- Holds eight wires in order while a tool drives them onto fixed wire contacts (IDCs), and carries the cable's clamp.
- Datum: the housing's rear face (y 0, backward); z 0 midway between the IDC rows (mm).
- Housing: pocket 13.4 x 13.8, 10.1 deep. At y 0 its side walls are cut away from z -6.9 to 6.8. Rails in its lower corners start at x ±5.65, reach up to z -5.85 and end at y -1.7.
- Lock: a barb 4.4 wide comes down to z 6.25. Its tip is at y -2.2 and leans 20°.
- IDCs: x ±1.4 and ±4.2, z ±4.1, 2.2 x 0.4; tips at y -5.6, where mouths 1.2 wide narrow to the 0.32 slots over 1.0.
- Cable: jacket 4.83 to 6.35, four pairs, wires 0.8 to 1.2.
- Clamp: plate 12.7 x 1.2, pushed down from above; pawls with 0.4 teeth reach x ±6.05.
- Tool: 300 N. Cable pull: 50 N.
- V-0, 5,000,000 a year.

Each wire must stay put while an IDC is forced over it. It lies in a slot 1.25 mm wide and 2.6 deep, supported on both sides of the blade's 2.4 x 0.7 mm pocket. Two lips 0.75 mm apart pinch it at the outside. Once home, the copper's centre is more than 1 mm past the IDC's mouth.

A spine and a cross rib part the room in front of the cable chamber into four quadrants, one for each pair.

The tool's force ends at shoulders whose lowest 0.9 mm stops on the edge of the housing's floor. The clamp's guide slots have bevelled corners at the shoulders, which keep more wall.

The cable rests in a saddle of 3.3 mm radius with three grooves, 0.5 mm deep, whose edges bite the jacket. Teeth at 0.4 mm pitch in the side walls hold the clamp's pawls.

Rebated lower corners clear the rails only the right way up. The cap is moulded in PC V0, with a slide from above for guide slots and grooves.

CAD program (CadQuery, mm):

```python
"""Wire cap."""

import cadquery as cq
from math import radians, tan

WIDTH, LENGTH = 15.8, 38.1
RIB_T = 1.15
PLAY = 0.1
DRAFT = 0.5
EDGE_R = 0.3
MARGIN = 2 * PLAY  # a latch's clearance, twice the moulding tolerance
SNAP_ROOM = 0.15  # past a catch as it drops in
FAR = 20.0  # clear of every piece
CREST_Y = 12.4
LEAD_IN = 0.3
LEAD_DEPTH = 0.8
BOARD_T = 1.6
SEAT_Y = CREST_Y + BOARD_T
AXIS_Z, ROW, IDC_PITCH, FUNNEL_ANGLE = 8.2, 4.1, 2.8, 25
IDC_XS = [(k - 1.5) * IDC_PITCH for k in range(4)]
REAR_W = 15.7
REAR_L = 16.2
TONGUE_W = 4.4
BARB_Y = 14.3
BARB_Z = 14.45
GUSSET_Z = 15.2
UNDERCUT = tan(radians(20))  # of barb and recess, so that a pull on the cap doesn't lift the tongue
HOOK = (GUSSET_Z - BARB_Z) * UNDERCUT
BULKHEAD_Y = (4.5, 6.1)
POLAR_W, POLAR_Y = 1.0, 14.5  # rails in the pocket's lower corners let the cap in one way up only
CAP_Y = SEAT_Y + REAR_L
CAP_W = 13.3
CAP_H = 13.7
CAP_L = REAR_L - BULKHEAD_Y[1] - MARGIN
SHOULDER, SHOULDER_R = [(0, 6.8), (3.3, 6.7), (3.6, 2.5), (3.6, -1.0), (2.6, -7.85), (0, -7.9)], 0.6
BORE_X, BORE_Z, CHAMBER_Y, CHAMBER_Z = 5.5, 2.7, -4.2, (-5.0, 4.7)
RIB_L, SEPARATOR_H, SEPARATOR_L = 1.6, 2.6, 4.2
WIRE_W, WIRE_L, WIRE_MOUTH, LIP_GAP, LIP_T = 1.25, 2.6, 1.9, 0.75, 0.5  # for wires of 0.8 to 1.2 over the insulation
POCKET_W, POCKET_H, POCKET_L = 2.4, 0.7, 4.7
SADDLE_W, SADDLE_Z, CABLE_Z, CORE_W, CORE_L, CORE_Z = 4.4, (-6.75, -2.95), -0.2, 2.0, 3.0, (-5.6, -4.7)
GRIP_YS, GRIP_L = (1.0, 2.2, 3.4), 0.8
TOOTH_X, TOOTH_Z, TOOTH_DEPTH, TOOTH_PITCH, TEETH = 5.7, 6.45, 0.4, 0.4, 11
DETENT_W, DETENT_Z = TONGUE_W + 2 * MARGIN, 6.0  # open to the rear, so that the core draws its undercut
BARB_SWING = 0.1  # the barb's tip swings back this far while the tongue is lifted
DETENT_Y = BARB_Y - HOOK - BARB_SWING - SNAP_ROOM - REAR_L - (BARB_Z - AXIS_Z - DETENT_Z) * UNDERCUT
CLIP_Y = PLAY
CLIP_Z = 0.8
PLATE_W, PLATE_T, PLATE_Z, PLATE_BEVEL = 12.7, 1.2, (-2.4, 8.5), 1.0
CABLE_R = 3.3
BITE = 0.5
GUIDE_Z = CLIP_Z + PLATE_Z[0] - MARGIN


def section(y):
    """The plane across the jack at y; a sketch on it is drawn in x and z."""
    return cq.Workplane("XZ", origin=(0, y, 0))


def block(x, y, z, taper=0, r=0):
    """A rectangle at y[0], extruded to y[1]. x is a centred width, or the (inside, outside) of a mirrored pair."""
    width, places = (x[1] - x[0], (-sum(x) / 2, sum(x) / 2)) if isinstance(x, tuple) else (x, (0,))
    profile = cq.Sketch().rect(width, z[1] - z[0])
    if r:
        profile = profile.vertices().fillet(r)
    plane = cq.Plane(origin=(0, y[0], 0), xDir=(1, 0, 0), normal=(0, y[1] - y[0], 0))
    body = cq.Workplane(plane).placeSketch(profile).extrude(abs(y[1] - y[0]), taper=taper)
    pieces = [body.translate((place, 0, sum(z) / 2)) for place in places]
    return pieces[0].union(pieces[1]) if len(pieces) == 2 else pieces[0]


def about(middle, size):
    return middle - size / 2, middle + size / 2


def symmetric(half):
    return [*half, *((-x, y) for x, y in reversed(half))]


def slope(length):
    return length * tan(radians(DRAFT))


def idc_ways(body, middle, y, width, height, taper=0):
    """A slot for each IDC's blade, with a funnel at its front."""
    for x in IDC_XS[2:]:
        for z in (middle - ROW, middle + ROW):
            body = body.cut(block(about(x, width), y, about(z, height), taper))
            body = body.cut(
                block(about(x, width), (y[0], y[0] + LEAD_DEPTH), about(z, height + 2 * LEAD_IN), FUNNEL_ANGLE)
            )
    return body


def plate_section(play):
    """The clip's plate from above. Its front corners are bevelled, so that its slots leave 0.85 of wall at the cap's shoulders."""
    side = PLATE_W / 2 + play
    return symmetric([(side - PLATE_BEVEL, -play), (side, PLATE_BEVEL - play), (side, PLATE_T + play)])


front, end = -CAP_L, LENGTH - CAP_Y
shoulder = (
    cq.Workplane("YZ", origin=(-WIDTH, 0, 0))
    .polyline(SHOULDER)
    .close()
    .extrude(2 * WIDTH)
    .edges("|X")
    .edges("not <Y")
    .fillet(SHOULDER_R)
)
cap = (
    block(REAR_W, (0, end), about(0, FAR), DRAFT)
    .intersect(shoulder)
    .union(block(CAP_W, (0, front), about(0, CAP_H), DRAFT, EDGE_R))
)

# cable chamber, and the cored saddle that runs out of it
cable = cq.Solid.makeCone(
    CABLE_R,
    CABLE_R + slope(end - CHAMBER_Y),
    end - CHAMBER_Y,
    cq.Vector(0, CHAMBER_Y, CABLE_Z),
    cq.Vector(0, 1, 0),
)
cap = (
    cap.cut(block(2 * BORE_X, (CHAMBER_Y, 0), CHAMBER_Z, -DRAFT, EDGE_R))
    .cut(block(2 * TOOTH_X, (0, end), (CHAMBER_Z[0] - slope(-CHAMBER_Y), FAR), -DRAFT, EDGE_R))
    .union(block(SADDLE_W, (CHAMBER_Y, end), SADDLE_Z, DRAFT, EDGE_R))
    .cut(cable)
    .cut(block(CORE_W, (end, end - CORE_L), CORE_Z, DRAFT, EDGE_R))
)

# spine, cross rib and pair separators part four quadrants
cap = (
    cap.cut(block((RIB_T / 2, BORE_X), (front, CHAMBER_Y), about(0, 2 * BORE_Z), DRAFT))
    .union(block(2 * BORE_X, (CHAMBER_Y, CHAMBER_Y - RIB_L), about(0, RIB_T)))
    .union(
        block(
            about(sum(IDC_XS[2:]) / 2, RIB_T),
            (CHAMBER_Y, CHAMBER_Y - SEPARATOR_L),
            about(0, SEPARATOR_H),
            DRAFT,
            EDGE_R,
        )
    )
)

# eight retainers: each wire lies in a slot that bridges its IDC's pocket, pinched by two thin lips at the outside
cap = idc_ways(cap, 0, (front, front + POCKET_L), POCKET_W, POCKET_H, DRAFT)
for width, depth, reach in ((WIRE_W, WIRE_L, CAP_H / 2 - LIP_T), (LIP_GAP, WIRE_L - PLAY, CAP_H)):
    mouth = symmetric([(WIRE_MOUTH / 2, 0), (width / 2, (WIRE_MOUTH - width) / 2 / tan(radians(FUNNEL_ANGLE)))])
    slot = (
        cq.Workplane("XY", origin=(0, front, -reach))
        .slot2D(2 * depth, width, 90)
        .extrude(2 * reach)
        .polyline(mouth)
        .close()
        .extrude(2 * reach)
    )
    for x in IDC_XS:
        cap = cap.cut(slot.translate((x, 0, 0)))

# rebates for the housing's rails, and grooves across the saddle whose edges bite the jacket
rebate_y = POLAR_Y + MARGIN - REAR_L
flare = slope(rebate_y - front)
cap = cap.cut(
    block(
        (CAP_W / 2 - POLAR_W - PLAY - flare, FAR),
        (front, rebate_y),
        (-FAR, POLAR_W + PLAY - CAP_H / 2 + flare),
        DRAFT,
    )
)
for y in GRIP_YS:
    cap = cap.cut(section(y).center(0, CABLE_Z).circle(CABLE_R + BITE).extrude(-GRIP_L))

# recess for the tongue's barb, the clip's guide slots and ratchet teeth
detent = (
    cq.Workplane("YZ", origin=(-DETENT_W / 2, 0, 0))
    .polyline(
        [
            (DETENT_Y, DETENT_Z),
            (0, DETENT_Z),
            (0, CAP_H / 2),
            (DETENT_Y + (CAP_H / 2 - DETENT_Z) * UNDERCUT, CAP_H / 2),
        ]
    )
    .close()
    .extrude(DETENT_W)
)
guide = cq.Workplane("XY", origin=(0, CLIP_Y, GUIDE_Z)).polyline(plate_section(PLAY)).close().extrude(FAR)
ratchet = [
    point
    for k in range(-1, TEETH)
    for point in (
        (TOOTH_X + TOOTH_DEPTH, TOOTH_Z - k * TOOTH_PITCH),
        (TOOTH_X, TOOTH_Z - (k + 1) * TOOTH_PITCH),
    )
]
teeth = section(CLIP_Y + PLATE_T).polyline(symmetric(ratchet)).close().extrude(-FAR)
cap = cap.cut(detent).cut(guide).cut(teeth)

result = cap
```
